A loose hand key sets a regulator with one end and opens it for flushing with the other. Depths are below the mouth of the regulator's neck, which is 15 mm wide.
- Setting: drive a male hexagon, 7 mm across flats, from 8 to 15 mm deep. A plate at 15 mm stops the key.
- The way in is through a hollow screw with a 13 mm hexagonal bore, from 3.5 to 15 mm deep. This end must turn inside it without driving it.
- Flushing: drive that hollow screw. The male hexagon's end blocks the key at 8 mm, and both move 3 mm deeper during the stroke.
- A 75 mm cross bar, 6.03 mm at its press-fit middle and 5.95 mm elsewhere, must stay clear of the neck in both uses.
- Hand torque up to 8 N m.
- Kept in a spray booth; 4,000 a year.

Two ends, two drives. The setting end is round, 12.2 mm across and 15 mm long, so it turns freely inside the 13 mm hexagon and reaches the plate. Its socket is 7.2 mm across flats and 7.5 mm deep, enough for the whole 7 mm drive. A pilot hole 9.5 mm deep gives the broach's chips somewhere to go.

The other end is a 12.7 mm hexagon, 0.15 mm clear of the hollow screw on each side. It engages over 4.5 mm, its end chamfer included.

The 6 mm cross hole, a press fit for the bar, is 21 mm from the socket end and 15 mm from the other. At the end of flushing the key is 11 mm deep, which leaves the bar 1 mm above the neck; when setting, it is 3 mm clear.

At 8 N m the socket's wall sees about 29 MPa, so free-cutting steel is ample. The key is turned from hexagon bar, broached, cross-drilled, reamed and zinc plated.

CAD program (CadQuery, mm):

```python
"""Key body. z = 0 is the socket end, not the neck's mouth; z runs towards the hexagonal end."""

import math

import cadquery as cq

BREAK = 0.4  # chamfer on turned edges
KEY_AF = 12.7
KEY_L = 36
KEY_SOCKET_D = 12.2
KEY_SOCKET_L = 15
KEY_SOCKET_AF, KEY_SOCKET_DEPTH, KEY_PILOT_DEPTH = 7.2, 7.5, 9.5
BAR_AT = 21
BAR_HOLE = 6


def outline(points):
    """A closed outline through (r, z)."""
    return cq.Workplane("XZ").polyline(points).close()


def hexagon(af):
    return cq.Workplane("XY").polygon(6, af / math.cos(math.pi / 6))


def hex_rim(af, z0, z1):
    """The turned outline of a hexagon from z0 to z1: corners taken off, both edges chamfered."""
    flat, corner = af / 2 - 0.2, round(0.56 * af, 1)
    slope = round((corner - flat) / 2, 1)
    return [(flat, z0), (corner, z0 + slope), (corner, z1 - slope), (flat, z1)]


def drilled(d, mouth, depth):
    """The outline of a drilled hole with its 140 degree point; depth is negative downward."""
    return outline([(0, mouth), (d / 2, mouth), (d / 2, mouth + depth), (0, mouth + depth + 0.182 * d * depth / abs(depth))])


KEY_BODY = [(KEY_SOCKET_D / 2 - BREAK, 0), (KEY_SOCKET_D / 2, BREAK), (KEY_SOCKET_D / 2, KEY_SOCKET_L), *hex_rim(KEY_AF, KEY_SOCKET_L, KEY_L)[1:]]

bar_hole = cq.Workplane("XZ", origin=(0, 0, BAR_AT)).circle(BAR_HOLE / 2).extrude(KEY_AF, both=True)

key = (
    outline([(0, 0), *KEY_BODY, (0, KEY_L)])
    .revolve(360, (0, 0), (0, 1))
    .intersect(hexagon(KEY_AF).extrude(KEY_L))
    .cut(drilled(KEY_SOCKET_AF, 0, KEY_PILOT_DEPTH).revolve(360, (0, 0), (0, 1)))
    .cut(hexagon(KEY_SOCKET_AF).extrude(KEY_SOCKET_DEPTH))
    .cut(bar_hole)
)

result = key
```
